An amplifier box hangs lid-down over a water channel, and splashes must stay out of it. Design the seal between box and lid; we need two a year.

All sizes are from the box's centre. The box has a recess for the seal, 144 x 112 mm with 8.5 mm corners and 2 mm deep, inside a metal rim on which the flat lid comes to rest. The electronics' room inside is 128 x 90 mm, also with 8.5 mm corners, and must stay open. Four M4 lid screws pass through the recess at x = ±58, y = ±50 into blind threads. The lid is 3 mm aluminium and is opened now and then for service, so the seal should recover and be used again.

The lid stops on the metal rim, so the seal's squeeze is set by its thickness and not by how hard someone tightens the screws. Closed-cell EPDM foam, 3 mm thick in a 2 mm recess, is pressed by a third. That is soft enough for a thin lid on four screws.

It is one flat ring, cut by laser, since two a year don't pay for a knife. The outside is 143 x 111 mm, which leaves 0.5 mm all round to drop it in. The inside follows the 128 x 90 mm room. The band is 7.5 mm wide at the ends and 10.5 mm along the sides, where the 4.5 mm screw holes sit with at least 2.7 mm of foam on either side.

The part in build123d (millimetres):

```python
"""Lid gasket."""

from build123d import *

CLEAR = {3: 3.4, 4: 4.5, 5: 5.5, 6: 6.6, 8: 9, 10: 11, 12: 13.5}
BOX_L = 148
BOX_W = 116
BOX_ROOM = (128, 90)
BOX_SCREW = (58, 50)
BOX_R = 10.5
BOX_RIM = 2
GASKET_T = 3
SIDES = (-1, 1)


def corners(x, y, about=(0, 0)):
    return [(about[0] + i * x, about[1] + j * y) for i in SIDES for j in SIDES]


with BuildPart() as gasket:
    with BuildSketch():
        RectangleRounded(BOX_L - 2 * BOX_RIM - 1, BOX_W - 2 * BOX_RIM - 1, BOX_R - BOX_RIM)
        RectangleRounded(*BOX_ROOM, BOX_R - BOX_RIM, mode=Mode.SUBTRACT)
        with Locations(*corners(*BOX_SCREW)):
            Circle(CLEAR[4] / 2, mode=Mode.SUBTRACT)
    extrude(amount=GASKET_T)

result = gasket.part
```
